- A hand holds this part to turn the crank of a yarn winder, at up to 120 turns a minute and with up to 50 N. It must turn freely on the crank so that it does not rub the fingers.
- Datum: z = 0 at the outer face of the inner washer; z away from the crank's arm.
- Crank pin: ø6 steel, straight from z = −6, ending at z = 20.5.
- Inner washer: ø12 × 1.6, fixed behind z = 0.
- Outer washer: ø12, inner face at z = 15.35, kept by a ø12 push nut; both go on after the knob, from the free end.
- Cap: closes the free end with a plug of ø13.3 at its rim and a 0.3 mm bead, 3 to 3.5 mm inside.
- 50,000 a year, indoors.

The outer washer and nut go on after the knob, so it has to be open at its free end and carry its bearing deep inside. A sleeve 15 mm long, with a 6.25 mm bore, runs between the washers with 0.35 mm of end play. The hand's load on it is small: 50/(6 × 15) = 0.6 MPa.

- **Hollow:** ø13.3 at the mouth, enough for the ø12 washer and nut.
- **Inner end:** a recess 1.5 mm deep takes in all but 0.15 mm of the inner washer.
- **Grip:** 28.5 mm long and 17 to 18 mm across, with eight flutes 0.84 mm deep that run along the draw.
- **Material:** PP, moulded. The fluted outer sleeve of the mould draws off first; then the knob can stretch, and the shallow groove for the cap's bead strips off the core.

The model, in CadQuery:

```python
"""Knob. Here z = 0 is its inner end, 1.45 mm nearer the crank's arm than the brief's datum."""

from math import radians, tan
import cadquery as cq

wall = 2.4
root_r = 0.6
draft = 1
play = 0.25
end_play = 0.3
small_r = 0.5
washer_d = 12
rod_d = 6
knob_d = 17.5
knob_l = 28.5
neck_d = 15
neck_l = 2
flutes, flute_w, flute_depth, flute_start = 8, 2.6, 0.9, 4.5
knob_bore, sleeve_d, sleeve_l, washer_sink = 13.3, 9.2, 16.5, 1.5
plug_l = 5
plug_neck = 2.5
plug_bead = 0.3
slope, fine = tan(radians(draft)), tan(radians(draft / 2))  # the sleeve's bore has half the draft


def boss(d, tip, root, lean=slope):
    """A round boss along z, d across at its tip and drafted toward its root."""
    root_radius = d / 2 + abs(root - tip) * lean
    return (
        cq.Workplane("XZ")
        .polyline([(0, tip), (d / 2, tip), (root_radius, root), (0, root)])
        .close()
        .revolve(360, (0, 0, 0), (0, 1, 0))
    )


def pocket(d, floor, mouth):
    """A moulded hollow with a fillet round its floor."""
    return boss(d, floor, mouth).faces("<Z").edges().fillet(root_r)


def plug(longer=0):
    """The cap's plug below the knob's rim, with a snap bead whose flanks are flat enough to strip"""
    r, crest, end = knob_bore / 2 - plug_neck * slope, -plug_neck - small_r, -plug_l - longer
    return (
        cq.Workplane("XZ")
        .polyline([
            (0, 0), (0, end), (r + plug_bead - small_r, end), (r + plug_bead, crest - small_r - longer),
            (r + plug_bead, crest), (r, -plug_neck), (knob_bore / 2, 0),
        ])
        .close()
        .revolve(360, (0, 0, 0), (0, 1, 0))
    )


flute = (
    cq.Workplane("XY")
    .circle(flute_w / 2)
    .extrude(knob_l)
    .faces("<Z").edges().fillet(flute_w / 2 - 0.1)
    .rotate((0, 0, 0), (0, 1, 0), -draft)
    .translate((0, 0, flute_start))
)

knob = boss(knob_d - (knob_l - neck_l) * slope, knob_l, neck_l).edges("%CIRCLE").fillet(small_r)
knob = knob.union(boss(neck_d, 0, neck_l)).faces("<Z").edges().fillet(small_r)
knob = knob.cut(
    cq.Workplane("XY")
    .polarArray((knob_d + flute_w) / 2 - flute_depth + knob_l / 2 * slope, 180 / flutes, 360, flutes)
    .eachpoint(lambda loc: flute.val().moved(loc))
)

# hollow, with a sleeve that runs on the crank between two washers, and a groove for the cap's bead
floor = washer_sink + wall
knob = knob.cut(pocket(knob_bore - 2 * (knob_l - floor) * slope, floor, knob_l))
knob = knob.cut(plug(end_play).translate((0, 0, knob_l)))
sleeve_root = sleeve_d / 2 + (sleeve_l - floor) * slope + root_r / 2
knob = (
    knob.union(boss(sleeve_d, sleeve_l, floor - root_r))
    .edges(cq.selectors.BoxSelector(
        (-sleeve_root, -sleeve_root, floor - 0.1), (sleeve_root, sleeve_root, floor + 0.1), boundingbox=True
    ))
    .fillet(root_r)
)
knob = knob.cut(boss(rod_d + play, washer_sink, sleeve_l, fine))
knob = knob.cut(boss(washer_d + 2 * play, washer_sink, 0))

result = knob
```
